- Pressure body of a nitrogen strut that helps hold up a robot's lower arm.
- All lengths run from the front pin's axis, along the strut.
- Front plug: its collar seats at 62 mm. M68 x 2 thread 24 mm long, then a sealing nose for a 56 mm bore, ending at 102.
- Rear gland: its collar seats at 420 mm. Same thread, nose for a 62 mm bore, ending at 380.
- Both seals start 32 mm inside the seating faces.
- A piston with a guide band runs in the 62 mm bore. Its front end comes to 229 mm in work and needs over 10 mm more for overrun.
- Filling valve: M10, 10 mm of thread, 16 mm head.
- Gas: 165 bar as filled, 340 bar at worst.
- A fixed plate stands 48 mm from the strut's axis.
- Weld spatter and dust. 400 a year.

340 bar and two large threads call for a strong steel: 42CrMo4, taken as quenched and tempered bar with a yield of about 650 MPa. The barrel is turned, bored and threaded from each end. The piston's bore is then honed, because the guide band runs on it.

The outside is 82 mm, 7 mm clear of the plate. Over the 62 mm bore, hoop stress is 34 × (41² + 31²)/(41² − 31²) = 125 MPa.

The bore changes from 56 to 62 mm at 212 mm, 17 mm beyond the piston's working end. The narrower front leaves 11 mm of wall under the valve's 18 mm spot face, enough for its 10 mm thread; a 62 mm bore would leave 8. The port is at 112 mm, clear of the plug's nose. Hoop stress there is 106 MPa, and about 2.5 times that at the hole's edge, 265 MPa.

Each thread ends in a relief, outside the seals and so free of gas pressure.

The model, in build123d:

```python
"""Balancer barrel."""

import math
from dataclasses import dataclass
from build123d import *

PITCH = {3: 0.5, 4: 0.7, 5: 0.8, 6: 1, 8: 1.25, 10: 1.5, 12: 1.75, 14: 2, 16: 2, 20: 2.5}
STOCK = 3  # a seat's height, unless another is given
LEAD_IN = 0.8


def corners(x, y):
    return (x, y), (-x, y), (-x, -y), (x, -y)


@dataclass(frozen=True)
class Seat:
    """A milled floor at "at", round or (length, width, corner radius), under "height" of wall. Inside "hole" there is nothing to cut, or an island stays."""

    at: Location
    size: float | tuple
    height: float = STOCK
    hole: float = 0
    fit: bool = False
    island: bool = False


@dataclass(frozen=True)
class Holes:
    """Like holes from the face "at": drilled, tapped "thread" deep, reamed, counterbored "sunk" deep, or countersunk to "cone"."""

    at: Location
    spots: tuple
    d: float
    depth: float
    thread: float = 0
    ream: bool = False
    sunk: float = 0
    sunk_d: float = 0
    cone: float = 0
    fine: float = 0

    @property
    def pitch(self):
        return self.fine or PITCH[self.d]

    @property
    def drill(self):
        return round(self.d - self.pitch, 2) if self.thread else self.d

    def places(self):
        return [self.at * Pos(*spot) for spot in self.spots]


def tapped(at, spots, m, thread, depth=0, fine=0):
    return Holes(at, tuple(spots), m, depth or math.ceil(thread + 3 * PITCH[m]), thread, fine=fine)


BARREL_D, BARREL_Z, BARREL_BORES, BARREL_STEP = 82, (62, 420), (56, 62), 212  # the piston stays off the step, even in its overrun
BARREL_THREAD = (68, 2)
THREAD_LONG = 24
RELIEF = 4
GAS_PORT = 112
VALVE = (10, 10, 16, 6)  # thread, its length, head and its height
ONE = ((0, 0),)
CUT = Mode.SUBTRACT


def outline(*points, on=Plane.XZ, r=0):
    """A flat face through points, its corners rounded by r."""
    face = Face(Wire.make_polygon([Vector(*p) for p in points]))
    return (face.fillet_2d(r, face.vertices()) if r else face).moved(on.location)


def oblong(w, h, r=0, at=Location()):
    if r * 2 >= h:
        half = (w - h) / 2
        return contour([(-half, -h / 2), (half, -h / 2)], ((w / 2, 0), (half, h / 2)), [(half, h / 2), (-half, h / 2)], ((-w / 2, 0), (-half, -h / 2))).moved(at)
    return outline(*corners(w / 2, h / 2), on=Plane.XY, r=r).moved(at)


def contour(*runs, on=Plane.XY):
    """A face from runs: a list of points is a line or a smooth curve, a pair (through, to) is an arc from the run before."""
    edges = []
    for run in runs:
        if isinstance(run, Edge):
            edges.append(run)
        elif isinstance(run, tuple):
            edges.append(Edge.make_three_point_arc(edges[-1] @ 1, *run))
        else:
            edges.append(Edge.make_line(*run) if len(run) == 2 else Edge.make_spline([Vector(*p) for p in run]))
    return Face(Wire(edges)).moved(on.location)


def prism(face, way, low, high, edge=0):
    """A face drawn at 0 and extruded from low to high along way, with the edges of its ends rounded."""
    way = Vector(way)
    solid = Solid.extrude(face.moved(Location(way * low)), way * (high - low))
    ends = solid.faces().sort_by(Axis((0, 0, 0), way))
    return solid.fillet(edge, ends[0].edges() + ends[-1].edges()) if edge else solid


def slab(face, z0, z1, edge=0):
    return prism(face, (0, 0, 1), z0, z1, edge)


def spun(*points, at=Location(), r=0):
    """The solid that a half section (radius, z) sweeps about z."""
    return Solid.revolve(outline(*points, r=r), 360, Axis.Z).moved(at)


def room_of(cut):
    """What a seat or a set of holes takes out of a piece."""
    if isinstance(cut, Seat):
        if isinstance(cut.size, tuple):
            return [slab(oblong(*cut.size), 0, cut.height + 1).moved(cut.at)]
        r, lead = cut.size / 2, LEAD_IN * cut.fit
        mouth = [(r, cut.height - lead), (r + lead, cut.height), (r + lead, cut.height + 1)] if lead else [(r, cut.height + 1)]
        inner = cut.hole / 2 * cut.island
        return [spun(*dict.fromkeys([(inner, 0), (r, 0), *mouth, (inner, cut.height + 1)]), at=cut.at)]
    r, tip = cut.drill / 2, cut.drill / 2 * math.tan(math.radians(20 if cut.drill < 26 else 31))
    mouth, deep = (cut.d / 2, cut.thread) if cut.thread else (cut.sunk_d / 2, cut.sunk)
    steps = [(r, -deep), (mouth, -deep), (mouth, 1)] if deep else [(r, r - cut.cone / 2), (cut.cone / 2, 0), (cut.cone / 2, 1)] if cut.cone else [(r, 1)]
    hole = spun((0, -cut.depth - tip), (r, -cut.depth), *steps, (0, 1))
    return [hole.moved(place) for place in cut.places()]


def machine(cuts):
    """Cuts seats and holes into the part being built."""
    for cut in cuts:
        add(room_of(cut), mode=CUT, clean=False)


def bar_section(d, z0, z1, lead=LEAD_IN):
    """The outside of a round step, with both its edges broken."""
    return [(d / 2 - lead, z0), (d / 2, z0 + lead), (d / 2, z1 - lead), (d / 2 - lead, z1)]


def turned_piece(outside, inside, cuts=()):
    with BuildPart() as piece:
        revolve(outline(*inside[::-1], *outside), Axis.Z)
        machine(cuts)
    return piece.part


THREAD_R = BARREL_THREAD[0] / 2


def barrel_section():
    z0, z1 = BARREL_Z
    front, rear = (d / 2 for d in BARREL_BORES)
    mouth = lambda z, way, bore: [(THREAD_R, z), (THREAD_R, z + way * THREAD_LONG), (THREAD_R + 0.3, z + way * THREAD_LONG), (THREAD_R + 0.3, z + way * (THREAD_LONG + RELIEF)), (bore + 1, z + way * (THREAD_LONG + RELIEF)), (bore, z + way * (THREAD_LONG + RELIEF + 2))]
    return bar_section(BARREL_D, z0, z1, 1), [*mouth(z0, 1, front), (front, BARREL_STEP), (rear, BARREL_STEP), *mouth(z1, -1, rear)[::-1]]


ON_GAS_PORT = Pos(0, 0, GAS_PORT) * Rot(90, 0, 0) * Pos(0, 0, BARREL_D / 2 - 2)


def barrel_cuts():
    return [Holes(ON_GAS_PORT * Pos(0, 0, 2), ONE, 4, 16, sunk=2, sunk_d=18), tapped(ON_GAS_PORT, ONE, VALVE[0], VALVE[1] + 5, VALVE[1] + 8)]


result = turned_piece(*barrel_section(), barrel_cuts())
```
